Where a harmonica holder bears on the player's nape, its 3 mm zinc-plated wire needs padding that stays in place without glue. The wire there is an arc of 170 mm radius and 193 mm length between two corner bends, and the padding has to go on over an end hook bent to a 4.5 mm centre-line radius. It carries about 2 N, meets sweat and skin, and also cushions a folded metal lip that touches the arc up to 72 mm either side of its middle; 60,000 are needed a year.

The padding must bend round a tight hook, grip a smooth wire and feel soft, which suits a length of clear TPU tube. It is extruded straight, cut to length, and takes its curve from the wire, so it needs no mould.

The bore is 2.8 mm. On a 3 mm wire it stretches by 0.2 mm, enough to stop it rolling or creeping. The outside is 6 mm, which doubles the width that rests on the neck and leaves an even 1.6 mm wall.

At 172 mm long it leaves about 10 mm of the arc bare at each end and stays clear of the corners. It still reaches about 82 mm either side of the middle, so the folded lip touches the tube and not the plated wire.

CAD program (CadQuery, mm):

```python
"""Neck sleeve."""

import math

import cadquery as cq

EYE_R = 3.65  # centre-line radius of the eyes that the end hooks are closed to; the arc lies this far above their axis, the X axis
BOW_SPAN = 187
BOW_LEG = 162
BOW_RISE = 28
SLEEVE_D = 6
SLEEVE_BORE = 2.8  # stretched over the wire, so that it neither rolls nor creeps
NECK_SLEEVE = 172
BOW_X = BOW_SPAN / 2
BOW_R = (BOW_X**2 + BOW_RISE**2) / (2 * BOW_RISE)
BOW_Y = BOW_R - BOW_LEG - BOW_RISE  # centre of the bow's arc

sleeve_angle = math.degrees(NECK_SLEEVE / BOW_R)

# revolved from the middle of the bow, then turned back by half to centre it
sleeve = (
    cq.Workplane("YZ", origin=(0, BOW_Y - BOW_R, EYE_R))
    .circle(SLEEVE_D / 2)
    .circle(SLEEVE_BORE / 2)
    .revolve(sleeve_angle, (BOW_R, 0, 0), (BOW_R, 1, 0))
    .rotate((0, BOW_Y, 0), (0, BOW_Y, 1), -sleeve_angle / 2)
)

result = sleeve
```
